In each fork of a pallet truck a rocker swings down to push the load wheels against the floor. Two equal ears on its cross tube take the thrust of the push rod. Please design the ear.

Origin: tube's axis, y toward the fork's end, z up, forks lowered.
- Tube: 32 mm outside; the ear sits fast on it.
- Rod pin: 20 mm, at 35 mm from the axis and 113° from +y, so at (-13.7, 32.2).
- The rod's eye is 25.4 mm wide and runs between the two ears, whose inner faces are 26.4 mm apart.
- The rocker turns 47°, which carries the pin forward over the top.
- The fork's top surface is 57 mm above the axis, with an opening 56 mm wide for the ears. The floor is 28 mm below.

The rod pushes with 27 kN, shared by the two ears. 1200 a year.

Each ear takes 13.5 kN through a 20 mm pin. In 9.53 mm plate that presses with 13,500/(20 x 9.53) = 71 MPa. The eye has a radius of 18.5 mm, so 8.5 mm of steel stands each side of the pin: 13,500/(2 x 8.5 x 9.53) = 83 MPa. S355 carries both easily.

Height limits the eye. As the pin passes over the top it reaches 35 + 18.5 = 53.5 mm, 3.5 mm under the fork's surface. Round the tube the radius is 21.5 mm, which stays 6.5 mm off the floor. Straight tangents join the two circles. Between the two holes there are still 8.9 mm of steel.

The pair spans 26.4 + 2 x 9.53 = 45.5 mm, well inside the 56 mm opening.

It is a plain laser-cut plate. The tube's hole is 32.2 mm, so the ear slides on and is welded; the pin's hole is reamed to 20 mm.

The model, in CadQuery:

```python
"""Rocker ear, drawn flat about the tube's axis: x here is the brief's y, y here is the brief's z, and the thickness runs along z."""

from math import atan2, cos, degrees, hypot, radians, sin, acos
import cadquery as cq

T10 = 9.53
ROCKER_CRANK_R = 35
ROCKER_CRANK_ANGLE = 113
ROCKER_TUBE_D = 32
PIN_D = 20


def polar(r, angle, about=(0, 0)):
    return about[0] + r * cos(radians(angle)), about[1] + r * sin(radians(angle))


def web(a, ra, b, rb):
    """A lever's outline: two circles, given by middle and radius, joined by their two tangents."""
    heading = degrees(atan2(b[1] - a[1], b[0] - a[0]))
    spread = degrees(acos((ra - rb) / hypot(b[0] - a[0], b[1] - a[1])))
    return (
        cq.Workplane("XY")
        .moveTo(*polar(ra, heading - spread, a))
        .lineTo(*polar(rb, heading - spread, b))
        .threePointArc(polar(rb, heading, b), polar(rb, heading + spread, b))
        .lineTo(*polar(ra, heading + spread, a))
        .threePointArc(polar(ra, heading + 180, a), polar(ra, heading - spread, a))
        .close()
    )


ROCKER_CRANK = polar(ROCKER_CRANK_R, ROCKER_CRANK_ANGLE)

result = (
    web((0, 0), 21.5, ROCKER_CRANK, 18.5)
    .moveTo(0, 0)
    .circle((ROCKER_TUBE_D + 0.2) / 2)
    .moveTo(*ROCKER_CRANK)
    .circle(PIN_D / 2)
    .extrude(T10)
)
```
